- Keeps a limit-switch lever centred on its pivot; one sits on each side.
- The lever is a bracket with two ears, 30.7 mm apart inside. Between them stands a fixed lug, 12 mm wide, which reaches at least 5.4 mm from the pivot's centre all round.
- An M6 bolt passes through ears, spacers and lug. Its nut is run up without clamping.
- The lever must turn freely by 5° and may wander sideways by a few tenths of a millimetre.
- Side forces are a few newtons; splashing water and dust get in.
- 60,000 a year, two to a hoist.

Each gap between lug and ear is (30.7 - 12) / 2 = 9.3 mm. The spacer is 9.1 mm long, which leaves 0.2 mm on each side, so the lever turns freely as long as the nut is only run up to the ear. A tightened nut would bend the ears in by this play and clamp the lug between the spacers; the lever could then stick and fail to press the limit switch.

With forces this low, the cheapest ring will do: a length sawn from drawn S235 tube, with no turning. The tube is 9.525 mm outside, a stock size. At a radius of 4.8 mm its end face lies wholly on the lug. The 6.3 mm bore slips over the M6 bolt and leaves a wall of 1.6 mm.

Burrs from the saw would eat up the play, so the pieces are tumbled, then zinc plated against rust.

The part in CadQuery (millimetres):

```python
"""Pivot spacer."""

import cadquery as cq

LUG_WIDTH = 12
BRACKET_SHEET = 2.66
BRACKET_WIDTH = 36
SPACER = (6.3, 9.525)
SPACER_LENGTH = (BRACKET_WIDTH - LUG_WIDTH) / 2 - BRACKET_SHEET - 0.2


def make_ring(bore, outside, height):
    return cq.Workplane("XY").circle(outside / 2).circle(bore / 2).extrude(height)


result = make_ring(*SPACER, SPACER_LENGTH)
```
